Between a motor's rear frame, an octagon 173 mm across flats, and its plastic cap, this part keeps coolant spray out to IP65, even after the cap has been off for service. Four 8 mm feet on the cap, at radius 87.5 mm and 67.5° and every 90° from there, hold its rim 1.35 mm off the frame; the rim is a 172 mm octagon, with a connector pad at the top that reaches 88 mm above the axis; the frame has a pad there too, just as high and 45 mm wide. Angles run anticlockwise from the right, seen from the cap. Four bolt notches, 20.5 mm wide and centred at radius 85.5 mm from 22.5° every 90°, open the frame's face to the outside and must stay outside the seal, while a bearing holder 136 mm across lies within it; 3,000 a year.

The gap is fixed, so thickness sets the squeeze: 2 mm of closed-cell foam pressed to 1.35 is squeezed by a third. That takes up the unevenness of a moulded rim without loading the cap's screws much.

The outline follows the cap's octagon, with a 45 mm wide tongue under the connector pad. Inside, the edge bends inward round each notch, so at least 3.5 mm of foam lies between the notch and the sealed room. It still clears the bearing holder by over 1 mm.

The feet stand outside the seal, in slots 8.4 mm wide that open outward. They place the gasket as it is stuck on, and no screw hole pierces the sealing band.

The foam is nitrile, which stands oil and coolant, with adhesive on the cap's side so that it comes off with the cap. A steel-rule die cuts it in one stroke.

The model, in OpenSCAD:

```openscad
// Cap gasket. The origin is on the motor's axis, y points up and z from the frame to the cap, so the adhesive goes on the face at z = 2; on the other face it would mirror the slots.

$fn = 96;

CORNER_R = 85.5;  // circle of the holes in the octagon's corners
TIE_ANGLES = [22.5, 112.5, 202.5, 292.5];
SPARE_ANGLES = [67.5, 157.5, 247.5, 337.5];  // the cap's screws
NOTCH_R = 10;
PAD_W = 45;
GASKET_T = 2;
GASKET_BAND = 4;
CAP = 172;
CAP_WALL = 3;
CAP_EDGE_R = 5;
// behind its lip the cap is drawn in at top, bottom and sides
CAP_FLAT = 84;
CAP_SIDE = 78.5;
CAP_SIDE_TO = 29;
CAP_STEP = 73;
CAP_STEP_FROM = 36;
CAP_PAD_TOP = 88;
CAP_SCREW_R = 87.5;
CAP_GROOVE_R = 4.5;
CAP_FOOT_D = 8;  // a foot round each screw stands on the bracket and sets the gasket's squeeze
eps = 0.01;

// Places round the axis, each with its x pointing outward.
module ring(r, angles) {
    for (a = angles)
        rotate(a) translate([r, 0]) children();
}

module octagon(flats, radius) {
    offset(r = radius) offset(delta = -radius)
        rotate(22.5) circle(r = flats / 2 / cos(22.5), $fn = 8);
}

GROOVE_ANGLES = [SPARE_ANGLES[0], SPARE_ANGLES[2]];  // the screws at top and bottom stand in grooves
CAP_POCKETS = [  // wider at the sides, where the wall is drawn in
    [[TIE_ANGLES[1], TIE_ANGLES[3]], NOTCH_R],
    [[TIE_ANGLES[0], TIE_ANGLES[2]], NOTCH_R + 2.5]
];
CAP_LOBES = [
    for (p = CAP_POCKETS) [CORNER_R, p[0], p[1] + CAP_WALL + 0.3],
    [CAP_SCREW_R, GROOVE_ANGLES, CAP_GROOVE_R + CAP_WALL]
];

module cap_plan(inset) {
    diagonal = CAP / 2 * sqrt(2);
    quarter = [
        [CAP_SIDE, CAP_SIDE_TO],
        [CAP_STEP, CAP_STEP_FROM],
        [CAP_STEP, diagonal - CAP_STEP],
        [diagonal - CAP_FLAT, CAP_FLAT]
    ];
    half = concat(quarter, [for (i = [3:-1:0]) [-quarter[i][0], quarter[i][1]]]);
    radius = CAP_EDGE_R + 1 - inset / 2;
    // rounds the outer and the inner corners
    offset(r = -radius) offset(r = 2 * radius) offset(delta = -radius - inset)
        polygon(concat(half, [for (p = half) -p]));
}

module window() {
    difference() {
        cap_plan(GASKET_BAND);
        for (l = CAP_LOBES)
            ring(l[0], l[1]) circle(r = l[2] + 0.5);
    }
}

module pad() {
    translate([0, CAP_PAD_TOP - 3])
        offset(r = 1.5) square([PAD_W - 3, 6 - 3], center = true);
}

module foot_slot() {
    hull()
        for (x = [-5, 5])
            translate([x, 0]) circle(d = CAP_FOOT_D + 0.4);
}

linear_extrude(GASKET_T)
    difference() {
        union() {
            octagon(CAP, CAP_EDGE_R);
            pad();
        }
        window();
        ring(CAP_SCREW_R + 5, SPARE_ANGLES) foot_slot();  // the cap's feet stand outside the seal and locate it
    }
```
